Each long side of a 60 kg competition robot wears a soft bumper, 934 mm long and 114 mm high inside its 1 mm cloth's outer faces, and this piece is the stiff back that holds two 56 mm foam rods, one above the other. From the bumper's middle, M6 bolts come out of the frame at 446 mm to either side, 15 mm up, and at 150 mm to either side, 31 mm down; a metal strip is screwed along the top edge at 0 and 417 mm to either side, and one on each end at 0 and 44 mm up and down. A ram puts 2.1 kN on it, at worst midway between the bolts, and two are made a year.

The cloth takes 1 mm all round, which leaves 932 x 112 mm, and 112 is also the height of the two foam rods. I saw the board from 18 mm plywood: it takes screws in its edges and is cheap to replace after a season of knocks.

The inner bolts are 300 mm apart. A ram between them gives 2,100 x 300 / 4 = 158 N m, and the section of 112 x 18² / 6 = 6,050 mm³ sees 26 MPa. Good plywood breaks above about 40.

Four 7.5 mm holes take the barrels of M6 tee nuts, pressed in from the foam's side, so the bolts can be drawn from inside the frame. Pilot holes of 2 mm, 25 deep, stop the edges from splitting. The end pilots at mid height run past the outer nuts' holes with about 10 mm of wood between.

The model, in CadQuery:

```python
"""Side board."""

import cadquery as cq

FRAME_L = 940
WALL = 3
CORNER_BOLT = 24  # from the frame's corner
AXLE_Z = 76
POST_BOLT_Z = 150
BUMPER_Z = 121
BUMPER_H = 114
SIDE_BUMPER = FRAME_L - 2 * WALL
CLOTH = 1
BOARD = 18
PAD_OFFSET = 14
SIDE_PADS = 150
PAD_LOW, PAD_HIGH = AXLE_Z + PAD_OFFSET, POST_BOLT_Z - PAD_OFFSET
TEE_BARREL = 7.5
SIDE_END_SCREWS = (-44, 0, 44)
STRIP_SHORTER = 50
BOARD_PILOT, BOARD_PILOT_DEPTH = 2, 25


def strip_screws(length):
    return [k * (length - 2 * STRIP_SHORTER) / 2 for k in (-1, 0, 1)]


def pad_spots(*pads):
    return [(s * x, z - BUMPER_Z) for x, z in pads for s in (-1, 1)]


length = SIDE_BUMPER
pads = [(FRAME_L / 2 - CORNER_BOLT, PAD_HIGH), (SIDE_PADS, PAD_LOW)]
end_screws = SIDE_END_SCREWS

end, half = length / 2 - CLOTH, BUMPER_H / 2 - CLOTH
strip_pilots = (
    cq.Workplane("XZ", origin=(0, half, 0))
    .pushPoints([(x, 0) for x in strip_screws(length)])
    .circle(BOARD_PILOT / 2)
    .extrude(BOARD_PILOT_DEPTH)
)
board = (
    cq.Workplane("XY")
    .box(2 * end, 2 * half, BOARD)
    .cut(strip_pilots)
    .faces(">Z")
    .workplane(origin=(0, 0, 0))
    .pushPoints(pad_spots(*pads))
    .hole(TEE_BARREL)
)
for s in (-1, 1):
    end_pilots = (
        cq.Workplane("YZ", origin=(s * end, 0, 0))
        .pushPoints([(y, 0) for y in end_screws])
        .circle(BOARD_PILOT / 2)
        .extrude(-s * BOARD_PILOT_DEPTH)
    )
    board = board.cut(end_pilots)

result = board
```
